- Turns the ball screw nut of a robot's lift, and is the lift's lower end stop.
- Datum: the nut's end face; +z away from the nut.
- Nut: Ø43.5, with a centring mouth Ø25 × 2.5 and six M4 threads on Ø31, 9 deep.
- Shaft: Ø20, slides and turns through the middle.
- Belt: HTD 3M, 9 wide, its middle at z = 8.5. The motor's pulley has 50 teeth and flanges; the ratio is 1 to 1.
- End stop: a hardened washer, Ø35 outside, on a rubber buffer, lands at z = 8 with up to 5 kN.
- Screw heads on Ø64 round the nut stand up to z = 2.
- 3,000 rpm; 1.9 N m peak.
- Clean, under a hood.
- 20 a year.

Belt and end stop want the same place, so I put the stop inside the pulley. The toothed rim lies from z = 2 to 15, and its hollow of Ø40 has a flat floor at z = 8, where the washer lands. The six M4 heads are sunk 4.5 mm deep, below that floor, so the washer meets only the web. The web is 8 mm thick and lies straight on the nut, which takes the 5 kN.

The blank is turned from 6061 with its rim a little oversize, and the 50 HTD 3M teeth are cut into that. About 2.2 mm of wall remain between the hollow and the tooth roots; the belt pulls with only 1.9 N m / 23.9 mm = 79 N.

A spigot of Ø24.96, 2 mm long, centres it in the nut. The bore is Ø21, clear of the shaft. It has no flanges, as those of the motor's pulley guide the belt.

CAD program (FreeCAD, mm):

```python
"""Lift pulley. Here z = 0 is the toothed rim's underside, 2 above the nut's end face; +z points away from the nut."""

import math
import FreeCAD as App
import Part
from FreeCAD import Vector

CLEAR = {3: 3.4, 4: 4.5, 5: 5.5, 6: 6.6, 8: 9}


def polar(radius, angle):
    return Vector(radius * math.cos(math.radians(angle)), radius * math.sin(math.radians(angle)), 0)


def circle_of(radius, count):
    return [polar(radius, 360 * k / count) for k in range(count)]


FIT = 0.02
SHAFT_D = 20
NUT_D = 43.5
NUT_FLANGE_T = 6
NUT_PCD = 31
NUT_PROUD = {"spline": 5, "screw": 2}
SCREW_SEAT = 65
BELT_PITCH = 3
BELT_LAND = 0.38
GROOVE_R, GROOVE_DEPTH, GROOVE_TIP_R = 0.91, 1.28, 0.28  # a pulley's groove for HTD 3M, ISO 13050
PULLEY_W = 13
LIFT_WEB = 8
LIFT_TEETH = 50
LIFT_Z = 75
LIFT_HUB_H = LIFT_Z - (SCREW_SEAT + NUT_FLANGE_T + NUT_PROUD["screw"])
PULLEY_SCREWS = circle_of(NUT_PCD / 2, 6)


def outline(corners):
    """A flat shape from its corners (x, z) or (x, z, size): a size below 0 is a chamfer."""
    points = [Vector(c[0], 0, c[1]) for c in corners]
    path = []
    for k, corner in enumerate(corners):
        here = points[k]
        if len(corner) > 2:
            for other in (points[k - 1], points[(k + 1) % len(points)]):
                path.append(here + (other - here).normalize() * -corner[2])
        else:
            path.append(here)
    return Part.Face(Part.makePolygon(path + path[:1]))


def turned(profile):
    """The solid of a half section (radius, z) about z."""
    return outline(profile).revolve(Vector(0, 0, 0), Vector(0, 0, 1), 360)


def tip_radius(teeth):
    return teeth * BELT_PITCH / math.tau - BELT_LAND


def toothed(teeth):
    """A pulley's section, with a groove on +x: a round root, a tip radius on each side, and a land."""
    tip, pitch = tip_radius(teeth), 360 / teeth
    root, crest, apart = tip - GROOVE_DEPTH + GROOVE_R, tip - GROOVE_TIP_R, GROOVE_R + GROOVE_TIP_R  # the arcs' centres: from the axis, and from each other
    half = math.degrees(math.acos((root ** 2 + crest ** 2 - apart ** 2) / (2 * root * crest)))
    edges = []
    for turn in (k * pitch for k in range(teeth)):
        ends, flanks, mids = [], [], []
        for way in (-1, 1):
            centre = polar(crest, turn + way * half)
            end = polar(tip, turn + way * half)
            flank = polar(root, turn) * (GROOVE_TIP_R / apart) + centre * (GROOVE_R / apart)
            ends.append(end)
            flanks.append(flank)
            mids.append(centre + ((end - centre) + (flank - centre)).normalize() * GROOVE_TIP_R)
        edges += [
            Part.Arc(ends[0], mids[0], flanks[0]).toShape(),
            Part.Arc(flanks[0], polar(tip - GROOVE_DEPTH, turn), flanks[1]).toShape(),
            Part.Arc(flanks[1], mids[1], ends[1]).toShape(),
            Part.Arc(ends[1], polar(tip, turn + pitch / 2), polar(tip, turn + pitch - half)).toShape(),
        ]
    return Part.Face(Part.Wire(edges))


def cut_teeth(part, teeth, z, width):
    """Cuts a rim that is turned oversize down to its teeth."""
    teeth_solid = toothed(teeth).extrude(Vector(0, 0, width))
    waste = Part.makeCylinder(tip_radius(teeth) + 3, width).cut(teeth_solid)
    return part.cut(waste.translated(Vector(0, 0, z)))


LIFT_RIM = tip_radius(LIFT_TEETH) + 1
LIFT_FACE = LIFT_WEB - LIFT_HUB_H
LIFT_PULLEY_PROFILE = [(SHAFT_D / 2 + 0.5, -LIFT_HUB_H - 2, -0.3), (12.5 - FIT, -LIFT_HUB_H - 2, -0.3), (12.5 - FIT, -LIFT_HUB_H), (NUT_D / 2 - 0.5, -LIFT_HUB_H, -0.3), (NUT_D / 2 - 0.5, 0), (LIFT_RIM, 0), (LIFT_RIM, PULLEY_W),
                       (20, PULLEY_W, -0.3), (20, LIFT_FACE), (SHAFT_D / 2 + 0.5, LIFT_FACE)]

pulley = turned(LIFT_PULLEY_PROFILE)
pulley = cut_teeth(pulley, LIFT_TEETH, 0, PULLEY_W)
for screw in PULLEY_SCREWS:
    top = screw + Vector(0, 0, LIFT_FACE)
    for d, depth in ((CLEAR[4], LIFT_WEB), (8, 4.5)):
        pulley = pulley.cut(Part.makeCylinder(d / 2, depth, top, Vector(0, 0, -1)))

result = pulley
Part.show(result)
```
